We need a screen for both ends of a 12 kV vacuum interrupter, one design for the two places, 60,000 a year. Where the steel end cap meets the ceramic tube, metal, ceramic and vacuum share an edge, and discharges start easily there. Hide that edge from the field inside. The test impulse is 85 kV.

Measure from the ceramic's end face. Inwards, the ceramic's bore is 66 mm, and a floating metal shield, 61 mm across, begins 14.7 mm in at the nearer end. Outwards lie a 0.3 mm copper ring of 67 mm bore and then the rim of the 304L cap. The cap's bore is 69.6 to 69.8 mm, straight for 21 mm in the shallower cap.

At one end a 44 mm bellows is passed through the screen afterwards and stays there. The screen sits at the cap's voltage, around a conductor carrying 1250 A at 50 Hz. It bears no outside load, but goes through vacuum brazing at up to 870 °C.

The joint's edge is hidden by smoother metal at the same voltage. A nose, 61 mm across, reaches 3 mm past the ceramic's end and stays 2.5 mm off its bore. That leaves 14.7 - 3 = 11.7 mm to the floating shield.

The screen's own cut edge could start a discharge too. So the nose has 2 mm radii at its front and turns back into a recess 4 mm deep, where the edge of the 48 mm mouth lies hidden. The mouth passes the 44 mm bellows with 2 mm to spare all round.

Behind the nose, the sheet steps out to a 69.5 mm skirt, toleranced only downwards so that it always enters the cap. It ends 21 mm inside the rim, where the shallower cap's straight wall ends, and is spot-welded there.

With no outside load, 0.5 mm sheet is enough, deep-drawn and pierced. 304L is non-magnetic, survives the furnace and expands with the cap.

CAD program (FreeCAD, mm):

```python
"""End shield. z = 0 is the nose's front, 3 mm inside the ceramic's end face; z runs outwards, into the cap."""

import FreeCAD as App
import Part
from FreeCAD import Vector

BRAZE_GAP = 0.1  # on the diameter
FOIL_T = 0.3
CAP_D = 72
MOVING_CAP_H = 27
CAP_R = 6
CAP_T = 1.2
SCREEN_D, SCREEN_T, SCREEN_R, SCREEN_MOUTH = 61, 0.5, 2, 48  # end shield's nose
SCREEN_REACH, SCREEN_NOSE = 3, 6  # how far the nose enters the envelope, and its length
DISH_D, DISH_H, DISH_R = 52, 4, 1.5  # the recess in the nose
SKIRT_D = CAP_D - 2 * CAP_T - BRAZE_GAP
SCREEN_H = MOVING_CAP_H - CAP_R + FOIL_T + SCREEN_REACH


def rounded_face(corners):
    """A face in the XZ plane from square (x, z, radius) corners; radius 0 stays sharp."""
    points = [Vector(x, 0, z) for x, z, _ in corners]
    starts, ends, arcs = [], [], []
    for i, (_, _, radius) in enumerate(corners):
        p = points[i]
        back = (points[i - 1] - p).normalize() * radius
        ahead = (points[(i + 1) % len(points)] - p).normalize() * radius
        starts.append(p + back)
        ends.append(p + ahead)
        if radius:
            middle = p + (back + ahead) * (1 - 0.5 ** 0.5)
            arcs.append(Part.Arc(p + back, middle, p + ahead).toShape())
        else:
            arcs.append(None)

    edges = []
    for i, arc in enumerate(arcs):
        edges.append(Part.LineSegment(ends[i - 1], starts[i]).toShape())
        if arc:
            edges.append(arc)
    return Part.Face(Part.Wire(edges))


def stepped_cup():
    """The end shield, drawn and pierced: its skirt fits the cap, its nose screens the ceramic's joint and turns back to hide its cut edge."""
    mouth, dish, nose, skirt = SCREEN_MOUTH / 2, DISH_D / 2, SCREEN_D / 2, SKIRT_D / 2
    t = SCREEN_T
    section = rounded_face([
        # outside, from the mouth to the rim
        (mouth, DISH_H, 0),
        (dish, DISH_H, DISH_R),
        (dish, 0, SCREEN_R),
        (nose, 0, SCREEN_R),
        (nose, SCREEN_NOSE, SCREEN_R),
        (skirt, SCREEN_NOSE, SCREEN_R),
        (skirt, SCREEN_H, 0),
        # inside, back to the mouth
        (skirt - t, SCREEN_H, 0),
        (skirt - t, SCREEN_NOSE + t, SCREEN_R - t),
        (nose - t, SCREEN_NOSE + t, SCREEN_R + t),
        (nose - t, t, SCREEN_R - t),
        (dish + t, t, SCREEN_R - t),
        (dish + t, DISH_H + t, DISH_R + t),
        (mouth, DISH_H + t, 0),
    ])
    return section.revolve(Vector(0, 0, 0), Vector(0, 0, 1), 360)


result = stepped_cup()
Part.show(result)
```
